Design the front floor of a see-through ear instrument's shell; 10 are needed a year. Measure x from the shell's front face and y from its centreline. The side walls are 3 mm thick with inner faces 86 mm apart, and have slots 12.15 mm wide and 3 mm high, open below, at x 34 and 84. The 3 mm front wall has the same slots at y -22 and +22. At x 128 the floor butts against a 3 mm metal plate with a level top.

Two slide rails lie on top, each with M2 threads at x 74 and 104, at y -27.17 and +27.07. They run on over the metal plate to x 202, and are screwed to it too. They must be adjustable sideways by a few tenths, and their 3.8 mm screw heads, 1 mm high, may not stand out below. An optical case of up to 8 N slides over the top on nylon runners, indoors.

The floor has to locate three walls and give the runners a flat track, so it is one piece of 3 mm cast acrylic, laser-cut. The thickness matches the slots and the metal plate behind only nominally, as cast sheet can be a few tenths off. So the tabs are cemented hard up against the slots' top edges, and the rails, screwed to floor and plate alike, keep the track level across the joint.

The body runs from x 3 to 128 and is 86 mm wide. Four side tabs and two front tabs, each 12 mm wide, enter the slots with 0.15 mm of play and come flush with the walls' outer faces. They hold the parts in place while the cement sets. Laser-cut edges craze under cement, so the floor is annealed after cutting and milling, before it is cemented.

The four rail screws pass through 2.6 mm holes, which let an M2 screw shift 0.3 mm each way. Flat seats 4.6 mm wide and 1.4 mm deep, milled from below, sink the heads by 0.4 mm and leave 1.6 mm of acrylic under them. A flat seat lets the head shift with the rail; a countersink would pull it back to centre.

The model, in CadQuery:

```python
"""Tray."""

import math
import cadquery as cq

T = 3  # cast acrylic sheet
TAB = 12
M2_LOOSE = 2.6
SHELL_W = 92
SHELL_IN = SHELL_W / 2 - T
GRIP_PLATE_X = 128  # from here on the floor is an aluminium plate, which carries the instrument on its grip
TRAY_TABS = (34, 84)
FRONT_TABS = (-22, 22)
CASE_Z = 6
RUNNER_W = 11
RUNNER_H = CASE_Z - T
RUNNER_Y = SHELL_IN - 0.5
DOVETAIL, GIB_PLAY = 60, 0.1
RUNNER_TOE = RUNNER_H / math.tan(math.radians(DOVETAIL))
GIB_X = 134
GIB_FOOT = 5.2
GIB_SCREW_PITCH = 30
GIB_Y, GIB_SEAT, GIB_SEAT_DEPTH = RUNNER_Y - RUNNER_W - RUNNER_TOE - GIB_FOOT, 4.6, 1.4

GIB_SCREWS = [
    (GIB_X + k * GIB_SCREW_PITCH, y)
    for y in (-GIB_Y - GIB_FOOT / 2, GIB_Y - GIB_PLAY + GIB_FOOT / 2)
    for k in range(-2, 3)
]


def floor_plate(start, end, half, tab_xs):
    floor = cq.Workplane("XY", origin=(start, 0, 0)).box(end - start, 2 * half, T, centered=(False, True, False))
    side_tabs = cq.Workplane("XY").pushPoints([(x, 0) for x in tab_xs]).rect(TAB, SHELL_W).extrude(T)
    return floor.union(side_tabs)


def gib_screw_seats(body, start, end):
    """The heads of the slide rails' (gibs') screws lie sunk in the floor's underside; their holes are oversize, for setting."""
    underside = cq.Plane(origin=(0, 0, 0), xDir=(1, 0, 0), normal=(0, 0, -1))  # its y runs along -Y
    return (
        body.copyWorkplane(cq.Workplane(underside))
        .pushPoints([(x, -y) for x, y in GIB_SCREWS if start < x < end])
        .cboreHole(M2_LOOSE, GIB_SEAT, GIB_SEAT_DEPTH)
    )


front_tabs = cq.Workplane("XY").pushPoints([(T / 2, y) for y in FRONT_TABS]).rect(T, TAB).extrude(T)
tray = floor_plate(T, GRIP_PLATE_X, SHELL_IN, TRAY_TABS).union(front_tabs)
tray = gib_screw_seats(tray, T, GRIP_PLATE_X)

result = tray
```
